Needed: the body of a driven wheel for an indoor cleaning robot, 600 a year. The floor is wet and the wheel is in plain view.

Distances are along the axle from the robot's mounting plate, outward, in mm.
- Tyre: a bonded rubber ring, bore 206, from 26 to 88.
- Shaft: 25 diameter from 62 to 85, with a 32 mm shoulder at 62 and an 8 mm key that stands 3 mm proud from 63 to 83.
- Retention: an M8 bolt with a 32 × 3 washer on the hub's outer face.
- A plug-in cap hides the bolt: plug 63.8 diameter and 8.5 long with an O-ring, flange 80.
- The fixed bearing housing is 116 in diameter out to 12, and 68 out to 60. It must stay clear.
- The robot's side is at 108.

Load: 1,750 N radially, 65 N m peak torque.

The housing reaches almost to the hub, so the wheel has to be a cup: a rim that overhangs the housing and a disc outside it. The rim is 8 mm thick, and the disc's flat inner face is at 62, 2 mm clear of the housing.

At this quantity I turn it from an aluminium billet and broach the keyway right through. Powder coating gives the pale, washable face.

The hub is 24 mm long. At peak torque the key presses with 65 / 0.0125 = 5,200 N on 12 × 3 mm of keyway, 144 MPa against a yield of about 276.

A 64 mm recess, 9 mm deep, takes the washer and the cap. The disc is solid, 30 to 33 mm thick, with an outer face that rises slightly toward the hub. That makes the wheel about 3.2 kg, heavier than the load needs, but there are no pockets to mill or clean.

The model, in CadQuery:

```python
"""Wheel."""

import cadquery as cq

TYRE_X = 258
TYRE_W = 62
RAIL_X = 232
WHEEL_SEAT, RIM_D = (62, 86), 206

WHEEL_KEYWAY = 15.8
CAP_BORE = 64

z0, (hub0, hub1) = TYRE_X - RAIL_X, WHEEL_SEAT
rim_r, cap_r = RIM_D / 2, CAP_BORE / 2

wheel = (
    cq.Workplane("XZ")
    .moveTo(13, hub0)
    .lineTo(rim_r - 8 - 4, hub0)
    .tangentArcPoint((rim_r - 8, hub0 - 4), relative=False)
    .lineTo(rim_r - 8, z0)
    .lineTo(rim_r - 1, z0)
    .lineTo(rim_r, z0 + 1)
    .lineTo(rim_r, z0 + TYRE_W)
    .lineTo(rim_r - 6, z0 + TYRE_W + 4)
    .lineTo(48, hub1 + 9)
    .lineTo(cap_r + 1, hub1 + 9)
    .lineTo(cap_r, hub1 + 8)
    .lineTo(cap_r, hub1)
    .lineTo(12.5, hub1)
    .lineTo(12.5, hub0 + 0.5)
    .close()
    .revolve(360, (0, 0, 0), (0, 1, 0))
)

keyway = cq.Workplane("XY", origin=(0, 0, hub0)).box(
    WHEEL_KEYWAY, 8, hub1 - hub0, centered=(False, True, False)
)

result = wheel.cut(keyway)
```
